Each end of a storage bench's lid needs a cross member, 12,000 a year, and the same piece should serve both ends. It joins two long rails, 18 thick and 380 mm apart, by mortises 25.2 × 8.2 and 23 deep, centred 28 mm from the lid's end. Nine slats, 36 × 10 and flush on top, meet its inner side; their shoulders stop 51.5 mm from the lid's end and a tongue, 5 thick and level with the slat's underside, runs on to 41.5. A lid stay's bracket, 2 mm thick, is screwed underneath with three 3.5 × 16 screws, 32 mm from the lid's end and 38, 60 and 82 mm to the hinge side of the lid's middle. It may pull with 150 N, 17 mm inward of the screws, when the open lid is pushed back. Weather reaches every face.

One piece for both ends means the bracket's pilots are drilled on both sides of the middle: six holes, of which three are used. That costs three short holes and saves a left and right version.

The member is 50 × 18 in oiled acacia. Its mortises are centred 28 mm from the lid's end, so the tenons sit 3 mm inward of its own middle. That leaves the rails more wood beyond the joint.

The inner edge has one groove, 5.2 wide and 9 deep. The tongues enter by 8.5, and 4.9 mm of wood remains above them. The outer edge stays plain.

The pilots are 2.5 mm and 14 deep, the screw's length less the bracket. They stop 4 mm below the seat and miss the groove by over 7 mm. The 150 N acts 17 mm to one side of the screws and pries at them, so their hold needs a test.

The part in CadQuery (millimetres):

```python
"""Lid end member."""

import cadquery as cq

LENGTH = 1300
DEPTH = 480
EASE = 2  # radius on the long edges of all wood
FRAME_W, FRAME_T = 50, 18  # rails, uprights, stiles and lid members
FIT = 0.2  # room for glue
TENON_L, TENON_W, TENON_T = 22, 25, 8  # round-edged, so that it fills its mortise
TENON_SET = 3  # at a frame's corner the tenon is set inward, for 15 of wood beyond the mortise
LEAD_IN = 1.5  # chamfer on the tenons' ends
BODY_L = 1268
INSIDE_L = BODY_L - 2 * FRAME_T
LID_SLAT_T = 10
TONGUE_T = 5
GROOVE_DEPTH = 9
GROOVE_Z = FRAME_T / 2 - LID_SLAT_T + TONGUE_T / 2
LID_SPAN = DEPTH - 2 * FRAME_W
MEMBER_X = (LENGTH - FRAME_W) / 2
PILOT = 2.5
SHORT_SCREW = 16
STAY_SHEET = 2
BRACKET_Y = -60
BRACKET_SCREW_X, BRACKET_REACH = (-22, 0, 22), 2  # the screws stand over the end wall
BRACKET_SCREW_Y = MEMBER_X - INSIDE_L / 2 - BRACKET_REACH  # from the lid end member's middle
END_MEMBER_PILOT_X = [side * BRACKET_Y + x for side in (-1, 1) for x in BRACKET_SCREW_X]  # one piece serves both ends


def stick(length, width, thickness):
    return cq.Workplane("XY").box(length, width, thickness).edges("|X").fillet(EASE)


def tenons(span, inward=0):
    """Both tenons of a member, set by inward toward +Y."""
    return (
        cq.Workplane("YZ", origin=(0, inward, 0))
        .slot2D(TENON_W, TENON_T)
        .extrude(span / 2 + TENON_L, both=True)
        .faces("<X or >X")
        .edges()
        .chamfer(LEAD_IN)
    )


groove = cq.Workplane("XY", origin=(0, FRAME_W / 2, GROOVE_Z)).box(
    LID_SPAN, 2 * GROOVE_DEPTH, TONGUE_T + FIT
)

pilots = (
    cq.Workplane("XY", origin=(0, 0, -FRAME_T / 2))
    .pushPoints([(x, BRACKET_SCREW_Y) for x in END_MEMBER_PILOT_X])
    .circle(PILOT / 2)
    .extrude(SHORT_SCREW - STAY_SHEET)
)

result = (
    stick(LID_SPAN, FRAME_W, FRAME_T)
    .union(tenons(LID_SPAN, TENON_SET))
    .cut(groove)
    .cut(pilots)
)
```
